When an ironing board changes height, the top run of one leg frame slides along under the plywood top. Design the guide that keeps this run against the wood; two per board, 200,000 a year.

The run is a 19 mm tube, about 19.15 mm when coated, square to its travel. Call its centre x = 0 at the upper end of travel, where the guide must stop it. The folded position is x = 291, and there the guide must not touch it endways.

A 4 mm pin stands out of the tube beside each guide, its outer face 30.7 mm from the centre line. The guide's inner flank runs past it with 0.3 mm of play. Another bracket ends at x = -62.

A load on the board can pull the tube off the wood, with 103 N on the pair at x = 5, falling to 85 N at x = 125. Under the hanging legs' 20 N, sag should stay below 1 mm.

One long bridge of 6 mm steel rod does the whole job: rail, end stop and pin guide. It is formed on a wire bender and zinc plated.

The clear span between its posts is 312 mm. The heel-side post meets the tube at x = 0, and about 2 mm is left at the other end when the legs are folded. The clear height of 19.6 mm gives the coated tube room to slide without letting the top rock much.

Taken as simply supported at its bolts, 366 mm apart, the rod sags 0.8 mm under 10 N at mid-span. The 43 N at x = 125, close to mid-span, bends it most: 43 × 366 / 4 / 21.2 mm³ = 186 MPa, below the 235 MPa yield.

The ends turn outward and are pressed flat to 2.4 mm, about 12 mm wide, with a 4.5 mm hole for an M4 bolt. The piece is 382 mm long, so it ends short of the neighbouring bracket.

The part in CadQuery (millimetres):

```python
"""Keeper. Its flattened ends lie on z = 0, against the wood, and z points away from it.

Here x = 0 is mid-span, the brief's x = 146.5; y = 0 is the rod's axis, 34 from the centre line.
"""

import cadquery as cq

BOLT_HOLE = 4.5
KEEPER_D, KEEPER_R, KEEPER_SPAN, KEEPER_CLEAR, KEEPER_L, KEEPER_FLAT = 6, 6, 312, 19.6, 382, 16
KEEPER_HOLES = [(s * (KEEPER_L - KEEPER_FLAT) / 2, 0) for s in (-1, 1)]

post, r = (KEEPER_SPAN + KEEPER_D) / 2, KEEPER_D / 2
top = KEEPER_CLEAR + r
flat_from = KEEPER_L / 2 - KEEPER_FLAT
round_to = flat_from - 1.2 * KEEPER_D

path = (
    cq.Workplane("XZ")
    .moveTo(-round_to, r)
    .lineTo(-post - KEEPER_R, r)
    .tangentArcPoint((-post, r + KEEPER_R), relative=False)
    .lineTo(-post, top - KEEPER_R)
    .tangentArcPoint((-post + KEEPER_R, top), relative=False)
    .lineTo(post - KEEPER_R, top)
    .tangentArcPoint((post, top - KEEPER_R), relative=False)
    .lineTo(post, r + KEEPER_R)
    .tangentArcPoint((post + KEEPER_R, r), relative=False)
    .lineTo(round_to, r)
)
keeper = cq.Workplane("YZ", origin=(-round_to, 0, r)).circle(KEEPER_D / 2).sweep(path)

for s in (-1, 1):
    neck = (
        cq.Workplane("YZ", origin=(s * round_to, 0, 0))
        .moveTo(0, KEEPER_D / 2)
        .circle(KEEPER_D / 2)
        .workplane(offset=s * (flat_from - round_to))
        .moveTo(0, 0.2 * KEEPER_D)
        .rect(1.96 * KEEPER_D, 0.4 * KEEPER_D)
        .loft()
    )
    flat = (
        cq.Workplane("YZ", origin=(s * flat_from, 0, 0))
        .moveTo(0, 0.2 * KEEPER_D)
        .rect(1.96 * KEEPER_D, 0.4 * KEEPER_D)
        .extrude(s * KEEPER_FLAT)
    )
    keeper = keeper.union(neck).union(flat)

holes = (
    cq.Workplane("XY")
    .pushPoints(KEEPER_HOLES)
    .circle(BOLT_HOLE / 2)
    .extrude(KEEPER_D, both=True)
)

result = keeper.cut(holes)
```
